In the tilting joint of a robot's arm, a bronze worm wheel turns with its shaft between two fixed aluminium plates. A spacer on each side keeps the wheel central, so that its throated teeth stay over the worm.

- Shaft: 24.96 mm.
- Wheel hub: 44 mm across. From each end of it to the plate is 3 mm.
- Each plate holds a bush of 28 mm outside diameter, flush with its inner face. The spacer must bear on the plate round it.
- A fixed case surrounds the hub with a 46 mm bore.
- Side thrust from the worm: up to 1.7 kN, either way.
- Motion: 6 degrees a second, over half a turn.
- Greased, and closed in.
- Number: 50 a year.

The spacer rubs on an aluminium plate, slowly and under load. Acetal does that without scoring the plate, and turns easily from rod.

It is 2.8 mm thick in a gap of 3 mm. The wheel can then float by 0.4 mm in all, which keeps the joint free when the plastic warms or takes up moisture, and still holds the teeth over the worm.

The outside is 38 mm. Beyond the 28 mm bush this leaves a ring of 518 mm² on the plate, so 1.7 kN press on it with 3.3 MPa, modest for acetal at this speed. It also stays 4 mm clear of the case all round.

The bore of 25.1 mm slips over the shaft with 0.14 mm of play. There is nothing to fasten, as hub and plate keep the ring in place.

CAD program (OpenSCAD, mm):

```openscad
// Wheel spacer.

$fn = 96;

PIVOT_D = 25;
WRIST_IN = 29;
WHEEL_HUB_L = 52;
eps = 0.01;

module boss(d, z0, z1) {
    translate([0, 0, z0])
        cylinder(d = d, h = z1 - z0);
}

module bore(d, z0, z1) {
    boss(d, z0 - eps, z1 + eps);
}

inside = PIVOT_D + 0.1;
outside = 38;
width = WRIST_IN - WHEEL_HUB_L / 2 - 0.2;

difference() {
    boss(outside, 0, width);
    bore(inside, 0, width);
}
```
